A hub motor's fixed axle must not turn in its carrier. Your part closes the carrier from below and holds the axle there.

From the axle's centre: the axle is 16 mm in diameter, with a flat 7 mm below centre that faces down, and is held over 32 mm of its length. The aluminium carrier's lug is 50 mm long (across the axle) and 32 wide. Its underside lies 6 mm below centre, with four M5 threads on 28 x 16 mm, the 28 across the axle.

The motor reacts with up to 15 N m, in both directions and many times a day. Below the flat there are 27 mm to the belly pan at the lowest wheel position, screw heads included. Floors are mopped, so it gets splashed. Two a robot, 4,000 a year.

The flat is what stops the axle from turning, so the cap is a plain block that bears on it. The carrier's underside lies 1 mm above the flat, and all the screw force therefore goes into the axle.

Four M5 screws at 4 N m pull up to 6 kN each, 24 kN together. To turn, the axle would have to tip over the edge of its flat, 3.9 mm from the middle: 93 N m, against 15.

That clamping bends the cap. Each side pulls with 12 kN at 14 mm; with the flat's pressure spread evenly, 12 mm of thickness sees 188 MPa (about 160 if the axle bears on the flat's edges), under the 235 of mild steel. At 10 mm it would be 271 and yield.

It is laser cut from plate, 50 x 32 with 3 mm corners. The four 5.5 mm holes are drilled, and it is zinc plated against splashes.

The model, in FreeCAD:

```python
"""Axle cap. Bears on the axle's flat, and so takes the motor's torque. Its screws get 4 N m; at 6 kN each it bends with up to 188 MPa.
z = 0 is its underside, 19 below the axle's centre; its top lies on the flat, and x runs across the axle."""

import FreeCAD as App
import Part
from FreeCAD import Vector

SIDES = (1, -1)  # left, right
CARRIER_W = 32
LUG_L = 50
CAP_T = 12
CAP_HOLES = (28, 16)
CLEAR = {3: 3.4, 4: 4.5, 5: 5.5, 6: 6.6}


def grid(x, y, pitches):
    return [(x + a * pitches[0] / 2, y + b * pitches[1] / 2) for a in SIDES for b in SIDES]


def holes(points, d, z0, z1):
    """Upright holes, as a list of cylinders to cut."""
    return [Part.makeCylinder(d / 2, z1 - z0, Vector(x, y, z0)) for x, y in points]


cap = Part.makeBox(LUG_L, CARRIER_W, CAP_T, Vector(-LUG_L / 2, -CARRIER_W / 2, 0))
upright = [e for e in cap.Edges if e.BoundBox.ZLength > CAP_T / 2]
cap = cap.makeFillet(3, upright)
cap = cap.cut(holes(grid(0, 0, CAP_HOLES), CLEAR[5], 0, CAP_T))

result = cap
Part.show(result)
```
